The hinged upper storey of a fibre tray carries twelve SC adapters (body 12.8 x 9.3 mm, flange 22 x 3 mm) slanted 30°, plus twelve splices and fibre coiled at 30 mm radius or more. Measured from the middle of its front edge, on its underside, the base below has hinge posts 3.5 mm thick with 3.3 mm bores at x ±141.7, y 177, z 5.5, each open forward and up through a 2.6 mm mouth, into which a 3 mm pin snaps; hooks at x ±122 with barbs at z 1.75 reaching back to y 44.8; and keys 2 x 6 mm at x ±140, y 18 to 24. A splice holder, its front edge at y 82.5, snaps on by a 1.2 mm plate at y 84 and a 6.5 mm high ridge at y 121.2. A lid rests at z 12, with ledges starting at y 49, x ±78.5, and tongues ending at y 178.5, x 0 and ±111. Plugs push with 20 N; fingers release the lid. Indoor use, UL94 V-0, 100,000 a year.

Seats, track, hinge and catches all belong on one floor, so the deck is a single injection moulding in V-0 ABS with a 1.5 mm floor.

- **Seats:** the 30° slant sets neighbouring flanges 11 mm apart lengthways, so their ears overlap in dividers 5.85 mm wide and the pitch is 22 mm. Upright grooves take the 20 N.
- **Hinge:** 3 mm pins cross 4 mm forks at the rear corners. The forks are open, so both mould halves form the pins without slides.
- **Base hooks:** the rear edge of each 8 x 6 mm hole lies at y 44.0, under 0.8 mm of barb.
- **Lid hooks:** they lap the ledges by 1.0 mm. A 2.1 mm shank on a rigid floor would strain 2.7%, so each stands on a tongue cut free on three sides.
- **Fibre:** curved walls of 49.5 and 55 mm radius guide the coils. Every tab over them has a floor opening, through which the mould forms its underside.

The model, in build123d:

```python
"""Deck."""

from functools import cache
from math import atan2, cos, degrees, radians, sin, tan
from build123d import *

WALL, THIN, PLAY, FIT = 1.5, 1.2, 0.3, 0.1
DRAFT, SHUT_OFF, ROOT_R = 0.5, 3, 0.4
HALF, DEPTH, STOREY = 145, 181, 12
RIM = STOREY + WALL
SEATS, PITCH, SLANT, FIRST_X = 12, 22, 30, -141.7
SEAT_W, FLANGE_W, GROOVE_W, GROOVE_AT = 13.2, 22.4, 3.2, 5
ADAPTER_H, NIB_W, NIB_RIB, NIB_TIP = 9.3, 1.6, 0.22, 0.37  # a rib at each end of the groove snaps over the flange
DIVIDER_W, STAGGER = PITCH * cos(radians(SLANT)) - SEAT_W, PITCH * sin(radians(SLANT))
NOSE_X = DIVIDER_W / 2 / cos(radians(SLANT))
NOSE_W, NOSE_R, BLOCK_Y = 5, 0.8, 27.5
SCALLOP_X, SCALLOP_Y, SCALLOP_R = 13, 5.3, 10
STRIP_X, STRIP_Y, STRIP_H, FINGER_W = 137, (27, 36.5), 0.8, 4
TRACK_Y, OUTER_ARC, INNER_ARC = 107, (63, 49.5, 59), (31, 55, 35.5)
STRAIGHT_L, FRONT_Y, REAR_Y = 125, 64.5, 159
WINDOW_W, WINDOW_Y = 91, 141
NOTCH = [(HALF, 43), (133, 71.5), (131.5, 92), (133, 112), (HALF, 129.5)]
TAB_W, TAB_L, TAB_R, TAB_BITE = 8, 15, 3.6, 0.35
TAB_IN_X, TAB_OUT_X, TAB_REAR_X, TAB_SIDE_BACK = 38.5, 48.5, 44.5, 5
ARC_TABS = [(OUTER_ARC, 31, -14.5), (INNER_ARC, 0, 16), (INNER_ARC, 29, -17.5)]  # angle, length outward
OUTER_TAB_AT, OUTER_TAB_L = 50, 19
BRIDGES, FRONT_BRIDGE, BRIDGE_R, BRIDGE_T = [(24, 171, 0), (69, 159.5, 0), (130, 138.5, 105)], (69, 63.5), 2.6, 1.3
CLIP_AT, CLIP_GAP, CLIP_W, CLIP_H, CLIP_BARB = (127, 158, 135), 3, 3.5, 7, 0.2  # clips lead a fibre tube of 3 round each rear corner
PEGS, PEG_D, PEG_H = [(-16, 172), (-7, 172)], 2.5, 3.5
SLOTS, SLOT_W = [(0, 134.5, 0, 11), (11, 130, -38, 7.5), (-11, 130, 38, 7.5)], 1.6  # x, y, angle, length
HOLDER_Y = 82.5
TOOTH_Y = 2
TOOTH_PITCH = 4
TOOTH_T = 0.95
REAR_PLACES = (6, 7, 8, 9)
KEEPER_H = 6.5
KEEPER_LIP = 1.1
KEEPER_BARB = 0.65
LIP_W, KEEPER_HEAD_W = 6.3, 5.8  # at their barbs; both widen downward into the holder's notches
KEEPER_FRONT, KEEPER_REAR = 1.5, TOOTH_Y + REAR_PLACES[-1] * TOOTH_PITCH - TOOTH_T / 2 + THIN
FORK_X, FORK_W, FORK_Y, FORK_TAIL = 141.7, 4, 167.5, 1
FORK_IN = FORK_X - FORK_W / 2 - THIN
FRONT_SIDE, REAR_SIDE = [(HALF, BLOCK_Y), *NOTCH[:2]], [*NOTCH[3:], (HALF, FORK_Y + WALL / 2)]  # the side walls, which end at the forks
PIVOT_Y, PIVOT_Z, PIN_D = 177, 5.5, 3
EDGE_BREAK = 0.7
KEY_X = 140
KEY_Y = (18, 24)
KEY_T = 2
KEY_PLAY = 0.4
HOOK_BARB = 1.2
HEAD = 1.4
RAMP = 1.1
LIFT = 0.25
CATCH_X = 122
CATCH_Y = 43.7
CATCH_HOLE = (8, 6)
HOOK_X, HOOK_Y, HOOK_W, HOOK_T = 78.5, 48.7, 5.5, 2.1
TONGUE_W, TONGUE_Y, TONGUE_R = 14, (44.3, 51), 2
TONGUE_RIB_W, TONGUE_RIB_Y = 10.5, 60  # a U-shaped rib under each hook's tongue
STUB_Y, STUB_D = 74, 5  # the stub of the deck's sprue, clear of the lower splices
LUG_XS, LUG_W, LUG_L, LUG_R = (-111, 0, 111), 5.5, 2.8, 1
DIMPLES = [(-102.5, 12, 7), (-84, 142, 3.5)]  # x, y, diameter
BASE_FLOOR = 2
UPRIGHT = (Align.CENTER, Align.CENTER, Align.MIN)


def pair(x, y, angle=0):
    """A place on the right and its mirror image on the left."""
    return [Location((x, y, 0), angle), Location((-x, y, 0), 180 - angle)]


def patch(x0, x1, y0, y1, mode=Mode.ADD):
    """A rectangle by its sides."""
    Polygon((x0, y0), (x1, y0), (x1, y1), (x0, y1), align=None, mode=mode)


def drafted(plan, z0, z1, angle=DRAFT):
    """A plan raised from z0 to z1, all its sides leaning in."""
    prisms = [Solid.extrude(Pos(0, 0, z0) * face, (0, 0, z1 - z0)) for face in plan.faces()]
    return Part([p.draft([f for f in p.faces() if abs(f.normal_at().Z) < 0.5], Plane.XY.offset(z0), angle) for p in prisms])


def window(length, width, height, radius=0):
    """The room under an overhang along +x, through which the mould's steel rises."""
    spread = FIT + height * tan(radians(SHUT_OFF))
    with BuildSketch() as plan:
        patch(-WALL, length + spread, -width / 2 - spread, width / 2 + spread)
        if radius:
            fillet(plan.vertices().group_by(Axis.X)[-1], radius + spread)
    with BuildPart() as room:
        add(drafted(plan, 0, height, SHUT_OFF))
        split(bisect_by=Plane((0, 0, 0), z_dir=(1, 0, -tan(radians(DRAFT)))))
    return room.part


@cache
def tab(length=TAB_L, width=TAB_W, top=STOREY, radius=TAB_R, thick=WALL):
    """A tab along +x from the middle of a wall, and its window."""
    with BuildPart() as leaf:
        with BuildSketch(Plane.XY.offset(top - thick)) as plan:
            patch(0, length, -width / 2, width / 2)
            fillet(plan.vertices().group_by(Axis.X)[-1], radius)
        extrude(amount=thick)
    return leaf.part, Pos(TAB_BITE, 0) * window(length - TAB_BITE, width, top - thick, radius)


@cache
def hook(width, catch, barb, thick=WALL, head=HEAD, foot=None, lead=0):
    """An upright hook, its barb toward +x at the height catch, and its window; their sides share one taper, on which the mould shuts."""
    tip, top, lean, run = barb + catch * tan(radians(DRAFT)), catch + head, tan(radians(SHUT_OFF)), barb + lead
    side = [(foot / 2 + FIT, 0), (foot / 2, BASE_FLOOR), (width / 2, STOREY)] if foot else [(width / 2 + catch * lean, 0)]
    side.append((side[-1][0] - (top - side[-1][1]) * lean, top))
    span = 2 * (side[0][0] + FIT)
    with BuildPart() as taper:
        with BuildSketch(Plane.YZ):
            Polygon(*side, *[(-y, z) for y, z in side[::-1]], align=None)
        extrude(amount=span, both=True)
    with BuildSketch() as plan:
        patch(-thick, tip + PLAY, -span / 2, span / 2)
    with BuildPart() as post:
        add(drafted(plan, 0, top))
        with BuildSketch(Plane.XZ):
            Polygon((-2 * thick, 0), (tip, 0), (tip, top - RAMP * run / barb), (tip - run, top), (-2 * thick, top), align=None)
        extrude(amount=span, both=True, mode=Mode.INTERSECT)
        add(taper.part, mode=Mode.INTERSECT)
    return post.part, window(tip + catch / 6, span, catch) & taper.part


@cache
def bridge(floor):
    """An arch over the floor for a cable tie 2.5 wide, and its window."""
    with BuildPart() as arch:
        with BuildSketch(Plane.XY.offset(floor)):
            with Locations((BRIDGE_R, 0)):
                Circle(BRIDGE_T)
            patch(0, BRIDGE_R, -2 * BRIDGE_T, 2 * BRIDGE_T, Mode.SUBTRACT)
        revolve(axis=Axis((0, 0, floor), (0, -1, 0)), revolution_arc=180)
    with BuildSketch() as plan:
        Rectangle(4 * BRIDGE_R, 2 * (BRIDGE_T + PLAY))
    with BuildPart() as room:
        with BuildSketch(Plane.XZ):
            with Locations((0, floor)):
                Circle(BRIDGE_R)
            patch(-BRIDGE_R, BRIDGE_R, 0, floor)
            patch(-2 * BRIDGE_R, 2 * BRIDGE_R, -BRIDGE_R, 0, Mode.SUBTRACT)
        extrude(amount=BRIDGE_R, both=True)
        add(drafted(plan, 0, STOREY, SHUT_OFF), mode=Mode.INTERSECT)
    return arch.part, room.part


def storey_overhangs(floor, outer_tab_at):
    """The tabs, bridges, tube clips and holder's keepers of either storey, each with its places."""
    return [
        *[(tab(abs(length)), pair(x + r * cos(radians(a)), TRACK_Y + r * sin(radians(a)), a + 180 * (length < 0)))
          for (x, r, _), angle, length in [*ARC_TABS, (OUTER_ARC, outer_tab_at, OUTER_TAB_L)] for a in {angle, -angle}],
        (tab(), pair(TAB_IN_X, REAR_Y, -90) + pair(TAB_IN_X, FRONT_Y, 90) + pair(TAB_OUT_X, FRONT_Y, -90)),
        (bridge(floor), [p for at in BRIDGES for p in pair(*at)]),
        (hook(CLIP_W, floor + CLIP_H, CLIP_BARB, THIN), [p * Rot(0, 0, a) * Pos(-CLIP_GAP / 2, 0) for p in pair(*CLIP_AT) for a in (90, -90)]),
        (hook(LIP_W, floor + THIN + LIFT, KEEPER_LIP), [Location((0, HOLDER_Y + KEEPER_FRONT - FIT, 0), 90)]),
        (hook(KEEPER_HEAD_W, floor + KEEPER_H + LIFT, KEEPER_BARB, THIN), [Location((0, HOLDER_Y + KEEPER_REAR + FIT, 0), -90)]),
    ]


def deck_overhangs():
    along = (Vector(NOTCH[1]) - Vector(NOTCH[0])).normalized()
    inward = along.rotate(Axis.Z, 90)
    root = Vector(NOTCH[1]) - along * TAB_SIDE_BACK + inward * WALL / 2
    return storey_overhangs(WALL, OUTER_TAB_AT) + [
        (tab(), pair(TAB_REAR_X, DEPTH - WALL / 2, -90) + pair(root.X, root.Y, degrees(atan2(inward.Y, inward.X)))),
        (bridge(WALL), pair(*FRONT_BRIDGE)),
        (tab(LUG_L + WALL / 2, LUG_W, RIM, LUG_R, WALL - LIFT), [Location((x, DEPTH - WALL / 2, 0), -90) for x in LUG_XS]),
        (hook(HOOK_W, STOREY + LIFT, HOOK_BARB, HOOK_T), pair(HOOK_X, HOOK_Y, 90)),
    ]


def shapes(overhangs):
    return [place * shape for (shape, _), places in overhangs for place in places]


def windows(overhangs):
    return [place * room for (_, room), places in overhangs for place in places]


def dividers(first, last):
    """The dividers' noses, y along the adapters; 0 and SEATS are the corner blocks."""
    return [Location((FIRST_X + i * PITCH, 0, 0), -SLANT) for i in range(first, last + 1)]


def flanges():
    """The middle of each adapter's flange."""
    return [place * Pos(-(DIVIDER_W + SEAT_W) / 2, GROOVE_AT) for place in dividers(1, SEATS)]


def seat_plan():
    """Hollow dividers and corner blocks, with the grooves that take the adapters' flanges."""
    left, right, lean = FIRST_X + NOSE_X, FIRST_X + SEATS * PITCH - NOSE_X, BLOCK_Y * tan(radians(SLANT))
    side, housing, rear_groove = DIVIDER_W / 2, GROOVE_W / 2 + THIN, GROOVE_AT + STAGGER
    with BuildSketch() as plan:
        Polygon((-HALF, 0), (left, 0), (left + lean, BLOCK_Y), (-HALF, BLOCK_Y), align=None)
        Polygon((right, 0), (HALF, 0), (HALF, BLOCK_Y), (right + lean, BLOCK_Y), align=None)
        offset(amount=-WALL, kind=Kind.INTERSECTION, mode=Mode.SUBTRACT)
        with Locations(dividers(0, 0)):
            patch(-side, side, rear_groove - housing, rear_groove + housing)
        with Locations(dividers(SEATS, SEATS)):
            patch(-side, side, -side, GROOVE_AT + housing)
        with Locations(dividers(1, SEATS - 1)):
            patch(-side, side, -side, rear_groove + housing)
            patch(THIN - side, side - THIN, GROOVE_AT + housing, rear_groove - housing, Mode.SUBTRACT)
        with Locations(flanges()):
            Rectangle(FLANGE_W, GROOVE_W, mode=Mode.SUBTRACT)
        patch(-HALF, HALF, -PITCH, 0, Mode.SUBTRACT)
        with Locations([(left + i * PITCH - NOSE_W, 0) for i in range(1, SEATS + 1)]):
            patch(-NOSE_W, 0, 0, NOSE_W, Mode.SUBTRACT)
        fillet([v for v in plan.vertices().group_by(Axis.Y)[0] if abs(v.X) < HALF - WALL], NOSE_R)
    return plan.sketch


def nibs(floor):
    """The ribs that hold the adapters down; their tips are small enough to strip from the mould."""
    z = floor + ADAPTER_H
    with BuildPart() as nib:
        with BuildSketch(Plane.XZ):
            Polygon((-PLAY, 0), (NIB_RIB, 0), (NIB_RIB - FIT, z - FIT), (NIB_TIP, z + 2 * FIT), (0, STOREY), (-PLAY, STOREY), align=None)
        extrude(amount=NIB_W / 2, both=True)
    return [place * Rot(0, 0, a) * Pos(-FLANGE_W / 2, 0) * nib.part for place in flanges() for a in (0, 180)]


def floor_openings():
    """Scallops between the dividers, the long window, and three slots."""
    with BuildSketch() as scallop:
        Polygon((0, 0), (NOSE_X + PITCH - NOSE_W + NOSE_R, 0), (SCALLOP_X, SCALLOP_Y), (NOSE_X + SCALLOP_Y * tan(radians(SLANT)) - NOSE_R, SCALLOP_Y), align=None)
        fillet(scallop.vertices().sort_by_distance((SCALLOP_X, SCALLOP_Y))[0], SCALLOP_R)
    with BuildSketch() as plan:
        with Locations([(FIRST_X + i * PITCH, 0) for i in range(SEATS)]):
            add(scallop.sketch)
        patch(-WINDOW_W / 2, WINDOW_W / 2, WINDOW_Y, REAR_Y - WALL / 2)
        for x, y, angle, length in SLOTS:
            with Locations((x, y)):
                SlotOverall(length, SLOT_W, rotation=angle)
    return plan.sketch


def notches():
    """The finger notch in each side, where the upper storey's tube comes in."""
    with BuildSketch() as plan:
        with BuildLine():
            Polyline(NOTCH[3], NOTCH[4], NOTCH[0], NOTCH[1])
            ThreePointArc(NOTCH[1:4])
        make_face()
        mirror(about=Plane.YZ)
    return plan.sketch


def storey(plan, floor, straight_ys, side_walls):
    """Either storey on its floor's plan and thickness: track walls, side walls, seats and pegs."""
    with BuildSketch() as track:
        for x, r, half_angle in (OUTER_ARC, INNER_ARC):
            SlotArc(Edge.make_circle(r, Plane((x, TRACK_Y, 0)), -half_angle, half_angle), WALL)
        mirror(about=Plane.YZ)
        with Locations([(0, y) for y in straight_ys]):
            SlotOverall(STRAIGHT_L, WALL)
    with BuildSketch() as walls:
        for path in side_walls:
            with BuildLine():
                Polyline(path)
                offset(amount=WALL, side=Side.LEFT, kind=Kind.INTERSECTION)
            make_face()
        mirror(about=Plane.YZ)
        add(seat_plan())
    with BuildPart() as body:
        add(drafted(plan, 0, floor))
        add(drafted(track, 0, STOREY))
        fillet(body.edges(Select.NEW).filter_by_position(Axis.Z, floor - FIT, floor + FIT), ROOT_R)
        add(drafted(floor_openings(), 0, 2 * floor, -DRAFT), mode=Mode.SUBTRACT)
        with BuildSketch(Plane.XY.offset(floor)):  # the rim round the adapters' beds
            with Locations(dividers(1, SEATS - 1)):
                patch(-FINGER_W / 2, FINGER_W / 2, GROOVE_AT + STAGGER + (GROOVE_W + THIN) / 2, STRIP_Y[1])
            patch(-STRIP_X, STRIP_X, *STRIP_Y)
        extrude(amount=STRIP_H)
        add([drafted(walls, 0, STOREY), *nibs(floor)])
        with Locations([(x, y, floor) for x, y in PEGS]):
            Cone(PEG_D / 2, PEG_D / 2 - FIT, PEG_H, align=UPRIGHT)
    return body.part


def hinge_windows():
    """The room under each pivot pin, and that which breaks the deck's rear edge."""
    with BuildPart() as room:
        with BuildSketch():
            Rectangle(FORK_W + PLAY, PIN_D + 3 * PLAY)
        with BuildSketch(Plane.XY.offset(PIVOT_Z)):
            Rectangle(FORK_W + PLAY / 2, PIN_D + PLAY)
        loft(ruled=True)
    with BuildPart() as edge:
        with BuildSketch(Plane.YZ):
            Polygon((DEPTH - EDGE_BREAK, 0), (DEPTH + WALL, 0), (DEPTH + PLAY, EDGE_BREAK + PLAY), align=None)
        extrude(amount=FORK_X, both=True)
    return [edge.part, *(place * room.part for place in pair(FORK_X, PIVOT_Y))]


with BuildSketch() as tongue_slot:
    with BuildLine():
        x0, x1, (y0, y1) = HOOK_X - TONGUE_W / 2, HOOK_X + TONGUE_W / 2, TONGUE_Y
        FilletPolyline((x0, y1), (x0, y0), (x1, y0), (x1, y1), radius=TONGUE_R)
        offset(amount=THIN, side=Side.LEFT)
    make_face()
with BuildSketch() as floor:
    patch(0, HALF, 0, DEPTH)
    patch(FORK_IN + THIN / 2, HALF, FORK_Y + WALL / 2, DEPTH, Mode.SUBTRACT)
    with Locations((CATCH_X, CATCH_Y + PLAY - CATCH_HOLE[1] / 2)):
        Rectangle(*CATCH_HOLE, mode=Mode.SUBTRACT)
    patch(KEY_X - KEY_T / 2 - PLAY, KEY_X + KEY_T / 2 + PLAY, KEY_Y[0] - KEY_PLAY, KEY_Y[1] + KEY_PLAY, Mode.SUBTRACT)
    add(tongue_slot.sketch, mode=Mode.SUBTRACT)
    mirror(about=Plane.YZ)
    add(notches(), mode=Mode.SUBTRACT)
with BuildSketch() as back:
    patch(0, FORK_IN, DEPTH - WALL, DEPTH)
    patch(FORK_IN, HALF, FORK_Y, DEPTH)
    patch(FORK_X, HALF, DEPTH, DEPTH + FORK_TAIL)
    patch(FORK_X - FORK_W / 2, FORK_X + FORK_W / 2, FORK_Y + WALL, DEPTH + FORK_TAIL, Mode.SUBTRACT)
    mirror(about=Plane.YZ)
with BuildPart() as deck:
    add([storey(floor, WALL, [FRONT_Y, REAR_Y], [FRONT_SIDE, REAR_SIDE]), drafted(back, 0, RIM), *shapes(deck_overhangs())])
    add(windows(deck_overhangs()) + hinge_windows(), mode=Mode.SUBTRACT)
    with BuildSketch():
        with Locations(pair(HOOK_X, HOOK_Y, 90)):
            patch(-HOOK_T, TONGUE_RIB_Y - HOOK_Y, -TONGUE_RIB_W / 2, TONGUE_RIB_W / 2)
            patch(0, TONGUE_RIB_Y - HOOK_Y, WALL - TONGUE_RIB_W / 2, TONGUE_RIB_W / 2 - WALL, Mode.SUBTRACT)
        with Locations((0, STUB_Y)):
            Circle(STUB_D / 2)
    extrude(amount=-THIN)
    with Locations((FORK_X, PIVOT_Y, PIVOT_Z), (-FORK_X, PIVOT_Y, PIVOT_Z)):
        Cylinder(PIN_D / 2, FORK_W + THIN, rotation=(0, 90, 0))
    with BuildSketch(Plane.XY.offset(WALL)):
        for x, y, d in DIMPLES:
            with Locations((x, y)):
                Circle(d / 2)
    extrude(amount=-PLAY, mode=Mode.SUBTRACT)

result = deck.part
```
